Three of these arms reach out from a central hub and hold a drum by its bottom hoop. Each hinges in the hub on a 5 mm rivet, the datum. A link beside it is riveted at 51 mm and props it up. At its outer end the arm carries a rubber grip 22 mm wide, whose seat supports the hoop and whose upright, 40 mm above the seat and 12 to 14 mm thick, pinches it from outside; the upright's inner face is 169 mm from the datum. A drum put down crooked can load one arm with 200 N, 164 mm out, and the arm must spring back. No special bending machine is available. The arms are plated, and 60,000 are needed each year.

At the hinge and the link the bar should stand on edge, to resist bending and to fit beside the link. Under the grip it should lie flat, to support the rubber and turn up inside its upright. One 13 x 3 mm bar does both with a quarter twist, between 82 and 124 mm.

The twist sets the material. Halfway along, 12.2 N m splits over both axes of the bar and gives about 543 MPa. Structural steel would stay bent, so I use C45, hardened and tempered to a yield of about 850 MPa.

A progressive die pierces, trims and turns up the tip while the steel is soft. A press fixture then makes the twist, which is 42 mm long, just over three widths, so the edges are not overstretched. The tip rises 30 mm from the bar's middle, at 176 mm, inside the rubber upright. Its top is rounded, so that it does not cut the rubber.

The part in CadQuery (millimetres):

```python
"""Arm. On edge at the pivot, then a quarter twist, and flat under the grip."""

import cadquery as cq

RIVET_HOLE = 5.1
ARM_W = 13
ARM_T = 3
ARM_KNEE = 51
TWIST_AT, TWIST_L = 82, 42
TIP_AT, TIP_H, TIP_BEND = 176, 30, 4.5  # the upturned tip inside the grip


def arm_tip(start, width=ARM_W, height=TIP_H):
    """The arm's flat end from x = start, turned up."""
    radius = TIP_BEND + ARM_T / 2
    middle = (
        cq.Workplane("XZ")
        .moveTo(start, 0)
        .lineTo(TIP_AT - radius, 0)
        .tangentArcPoint((radius, radius))
        .lineTo(TIP_AT, height)
    )
    return cq.Workplane("YZ", origin=(start, 0, 0)).rect(width, ARM_T).sweep(middle)


arm = (
    cq.Workplane("XZ")
    .moveTo(0, ARM_W / 2)
    .lineTo(TWIST_AT, ARM_W / 2)
    .lineTo(TWIST_AT, -ARM_W / 2)
    .lineTo(0, -ARM_W / 2)
    .threePointArc((-ARM_W / 2, 0), (0, ARM_W / 2))
    .close()
    .pushPoints([(0, 0), (ARM_KNEE, 0)])
    .circle(RIVET_HOLE / 2)
    .extrude(ARM_T / 2, both=True)
)
twist = (
    cq.Workplane("YZ", origin=(TWIST_AT, 0, 0))
    .rect(ARM_T, ARM_W)
    .twistExtrude(TWIST_L, -90)
)
arm = arm.union(twist).union(arm_tip(TWIST_AT + TWIST_L))
arm = arm.faces(">Z").edges("|X").fillet(ARM_W / 2 - 0.05)

result = arm
```
